Under a mobile robot hang two floor sensors, one that follows magnetic tape and a 13.56 MHz card reader, and this piece holds both, 45 mm above tiles that are often wet. Measured forward from the wheel axle and sideways from the middle line, it hangs from four M4 standoffs at 133 and 221, each 28 out; the tape sensor, 150 x 25 mm and 130 g, sits below at 112, the reader, 60 x 50 mm and 50 g, at 177, both with M4 threads 22 mm to each side and a cord from the middle of the top. Metal near the sensors would disturb them, the tape sensor must be centred at assembly, swivelling castors sweep to within 44 mm of the middle line, and 200 are needed a year.

The sensors rule out metal, and the floor is wet. Acetal is neither magnetic nor conducting, takes up hardly any water and cuts cleanly by laser.

A flat plate is enough for 180 g: 76 x 130 mm and 5 mm thick. At 38 mm to each side it clears the castors by 6 mm. It starts 100 mm ahead of the axle and ends at 230, which leaves material around the outermost holes.

The standoffs get plain 4.5 mm holes. The sensors' screws run in slots 10 mm long across the robot, so each sensor shifts by 3 mm either way to be centred. Two 12 mm holes on the middle line let the cords go straight up.

The part in build123d (millimetres):

```python
"""Sensor carrier. Forward is -y, measured from the wheel axle; x = 0 is the middle line and z = 0 the plate's underside."""

from build123d import *

READER_WINDOW = (70, 66, -177)
CARRIER = (76, 130, 5)
CARRIER_Y = -165
CARRIER_POSTS = (28, (-133, -221))
TAPE_Y = -112
SENSOR_SCREW_X = 22
CLEARANCE = {3: 3.4, 4: 4.5, 5: 5.5, 6: 6.6, 8: 9}


def holes(points, d):
    """Round holes in the sketch that is being drawn."""
    with Locations(*points):
        Circle(d / 2, mode=Mode.SUBTRACT)


def carrier_posts():
    return [(side * CARRIER_POSTS[0], y) for y in CARRIER_POSTS[1] for side in (1, -1)]


def pair(x, y):
    return [(x, y), (-x, y)]


def sensor_screws():
    return pair(SENSOR_SCREW_X, TAPE_Y) + pair(SENSOR_SCREW_X, READER_WINDOW[2])


with BuildPart() as part:
    with BuildSketch():
        with Locations((0, CARRIER_Y)):
            RectangleRounded(*CARRIER[:2], 10)
        holes(carrier_posts(), CLEARANCE[4])
        with Locations(*sensor_screws()):
            SlotOverall(10, CLEARANCE[4], mode=Mode.SUBTRACT)
        holes([(0, TAPE_Y), (0, READER_WINDOW[2])], 12)
    extrude(amount=CARRIER[2])

result = part.part
```
